In an optical power meter, a photodiode must sit close behind a fibre's end without ever being touched by it. This part holds the diode and stops the fibre's ferrule.

- Datum: the ferrule's stop plane. Depths are measured backward from it, in millimetres.
- Metal receptacle round it: bore 6.0, open from behind, ending in a shoulder at depth 0 with a 3.3 hole through it.
- A loose split sleeve, 3.2 outside and 2.5 inside, stands on the stop plane.
- Ferrule: 2.5 diameter, pushed home by hand many times a day.
- Photodiode: cap 4.7 diameter and 2.7 high on a 5.4 flange, bonded in from behind.
- Fibre end to diode window: under 1.
- Light leaves the fibre at up to 17° from the axis and must not be clipped.
- It may not work loose from -10 to +50 °C.
- 30,000 a year.

The ferrule lands on this part, so it is a metal cup with its closed end forward: brass, turned from bar and nickel plated. In a metal receptacle it can be held by a press fit alone. The outside is 6.03 mm for the 6.0 mm bore, with a 45° lead-in of 0.3 mm.

The closed end is 0.5 mm thick and has a 1.5 mm aperture, smaller than the ferrule, which therefore rests on the rim. Light at 17° spreads by only 2 x 0.5 x tan 17° = 0.3 mm on its way through, so nothing is clipped.

The diode's flange seats on the cup's rear edge at depth 3.3 mm. Its 2.7 mm cap then ends at 0.6 mm, which is the gap to the fibre, and stays 0.1 mm clear of the closed end. The 4.8 mm bore centres the 4.7 mm cap and leaves a wall of 0.6 mm.

The part in CadQuery (millimetres):

```python
"""Diode holder. A cup round the photodiode; its end is the ferrule's stop.

z points forward, toward the fibre; the stop plane (depth 0) lies at z = 1.8.
"""

import cadquery as cq

FERRULE_STOP = 1.8
SHANK_BORE = 6
LEAD_IN = 0.3
HOLDER_TIGHT, HOLDER_ROOF, HOLDER_BORE, APERTURE, DIODE_SEAT = 0.03, 0.5, 4.8, 1.5, -1.5

d, roof = SHANK_BORE + HOLDER_TIGHT, FERRULE_STOP - HOLDER_ROOF

result = (
    cq.Workplane("XY", origin=(0, 0, DIODE_SEAT))
    .circle(d / 2)
    .extrude(FERRULE_STOP - DIODE_SEAT)
    .faces(">Z")
    .edges()
    .chamfer(LEAD_IN)
    .cut(cq.Workplane("XY", origin=(0, 0, DIODE_SEAT)).circle(HOLDER_BORE / 2).extrude(roof - DIODE_SEAT))
    .cut(cq.Workplane("XY", origin=(0, 0, DIODE_SEAT)).circle(APERTURE / 2).extrude(FERRULE_STOP - DIODE_SEAT))
)
```
